- One of a pair that guides a drone's battery down to its plug and bears it there.
- Datum: x from the battery's centre, y from the middle of its side rib, z from the frame's top face.
- Battery: its side stands at x 125 where the flange begins and tapers 0.55° downward. A rib 5 mm wide stands out 7 mm.
- Flange: underside at z 22.5, 3 mm thick, reaching x 146.3 at the rib.
- Coves of 1.3 mm radius run along the rib's foot and under the flange.
- A lid screw's head, 5.5 mm across and 2.4 mm high, hangs under the flange at x 130.5, 33 mm from the rib's middle: toward +y on one guide, toward -y on the other.
- Frame: M4 threads at x 165 and 185, y 0. Its top ends at x 157; nothing stands under the guide between there and the battery.
- A turn button over the flange pivots at x 153, y 0, on a 4.2 mm tapping screw; it needs 0.3 mm of play above the flange.
- Battery 12.1 kg; 2 g landings put 120 N on each guide.
- Changed by hand many times a day, with grit.
- 60,000 a year.

The battery slides here at every change, so the guide is PA6-GF30, which wears well. It is injection moulded.

A slot takes the rib with about 0.3 mm clear on each side. That is loose enough for grit and close enough to aim the plug. The pair's slots lie some 257 mm apart, so the seated battery can't twist by more than about 0.13°. The inner face is 84 mm wide to bear the flange.

The guide is 22.5 mm high, which puts its wall tops under the flange to bear the 120 N. Its inner 32 mm overhang the frame: 120 N on the inner wall, 31 mm from the frame's edge, makes 3.7 N m. That bends even the narrow tongue's section with only some 8 MPa, and moist PA6-GF30 bears about 100 MPa. It is hollow from above, with 2.2 mm walls and a 3 mm floor, and so has no thick section to sink. The hollow also takes the lid screw's head, 0.5 mm clear of the inner wall. The body narrows outward to a tongue over the two M4 threads.

A 9.4 mm boss at x 153 stands up past the flange to z 25.8. It carries the turn button 0.3 mm above the flange, and its hole, 3.4 mm across at the mouth and 2.9 mm at the foot, takes the tapping screw.

CAD program (FreeCAD, mm):

```python
"""Battery guide. Stands on the rear frame; the battery's rib runs in its slot and its flange lies on top. x runs from the battery's centre."""

import math
import FreeCAD as App
import Part
from FreeCAD import Vector

Z = Vector(0, 0, 1)
REAR_HUB = (817, 715, 594)
SHELL_H = 30
SHELL_T = 2.5
SHELL_TOP = SHELL_H + SHELL_T
BATTERY_Z = 652
CASE_SIZE = (250, 144)
CASE_COVE = 1.3  # the radius of the coves at the battery's rib and under its flange
GUIDE_SCREWS = (165, 185)
GUIDE_RIB = (14, 5, 125)
CASE_DRAFT = 0.55
TURN_BUTTON_X = 153
TURN_BUTTON_PLAY = 0.3


def inset(corners, by, least=0.3):
    """A polygon of (x, y, radius) corners, moved inward; round corners keep the least radius."""
    points = [Vector(x, y, 0) for x, y, radius in corners]
    turn = math.copysign(1, sum(a.cross(b).z for a, b in zip(points, points[1:] + points[:1])))
    moved = []
    for k, point in enumerate(points):
        a = (point - points[k - 1]).normalize()
        b = (points[(k + 1) % len(points)] - point).normalize()
        at = point + Z.cross(a + b) * (turn * by / (1 + a.dot(b)))
        radius = max(corners[k][2] - by * math.copysign(1, turn * a.cross(b).z), least)
        moved.append((at.x, at.y, radius))
    return moved


def outline(corners, z):
    """The wire around a polygon of (x, y, radius) corners, at height z."""
    points = [Vector(x, y, z) for x, y, radius in corners]
    rounds = []
    for k, point in enumerate(points):
        radius = corners[k][2]
        a = (points[k - 1] - point).normalize()
        b = (points[(k + 1) % len(points)] - point).normalize()
        half_angle = a.getAngle(b) / 2
        reach = radius / math.tan(half_angle)
        middle = point + (a + b).normalize() * (radius / math.sin(half_angle) - radius)
        rounds.append((point + a * reach, middle, point + b * reach))
    edges = []
    for this, following in zip(rounds, rounds[1:] + rounds[:1]):
        edges.append(Part.Arc(*this).toShape())
        edges.append(Part.LineSegment(this[2], following[0]).toShape())
    return Part.Wire(edges)


def pad(corners, start, end, draft):
    """A solid that has the given outline at start and narrows by the draft toward end."""
    last = inset(corners, abs(end - start) * math.tan(math.radians(draft)))
    return Part.makeLoft([outline(corners, start), outline(last, end)], True, True)


def boss(d, start, end, at=(0, 0), draft=0.6):
    """A round boss that is d across at start and narrows by the draft toward end."""
    length = end - start
    return Part.makeCone(d / 2, d / 2 - length * math.tan(math.radians(draft)), length, Vector(*at, start))


def cored(d, mouth, end, at=(0, 0)):
    """A moulded hole that is d across at its end and opens toward its mouth."""
    return boss(d, end, mouth, at, -0.6)


GUIDE_H = BATTERY_Z - 3 - REAR_HUB[2] - SHELL_TOP


def guide_slot(depth):
    """The corners of half a guide's slot, 0.3 clear of the case and its rib at that depth under the flange's top."""
    taper = depth * math.tan(math.radians(CASE_DRAFT)) - 0.3
    face, flank = CASE_SIZE[0] / 2 - taper, GUIDE_RIB[1] / 2 - taper
    return [(face + GUIDE_RIB[0] / 2 + 1, flank, 1), (face, flank, CASE_COVE + 0.3)]


slot = guide_slot(3 + GUIDE_H)
half = [*slot, (slot[1][0], 42, 3), (146, 42, 4), (160, 11, 4), (193, 11, 4)]
plan = [*half, *[(x, -y, r) for x, y, r in reversed(half)]]

guide = pad(plan, 0, GUIDE_H, 0.6)
top = max(guide.Faces, key=lambda face: face.CenterOfMass.z)
guide = guide.makeFillet(CASE_COVE - 0.3, top.Edges)  # clears the cove under the flange
guide = guide.cut(pad(inset(plan, 2.2, 1.6), GUIDE_H, 3, 0.6))
guide = guide.fuse(boss(9.4, 2, GUIDE_H + 3 + TURN_BUTTON_PLAY, (TURN_BUTTON_X, 0), 0.6))

# the edges at which the walls and the boss rise from the floor
floor_edges = [edge for face in guide.Faces if abs(face.CenterOfMass.z - 3) < 0.01 for edge in face.Edges]
guide = guide.makeFillet(1.1, floor_edges)

guide = guide.cut(cored(2.9, GUIDE_H + 3 + TURN_BUTTON_PLAY, 2, (TURN_BUTTON_X, 0)))
for x in GUIDE_SCREWS:
    guide = guide.cut(Part.makeCylinder(2.25, GUIDE_H, Vector(x, 0, -1)))

result = guide
Part.show(result)
```
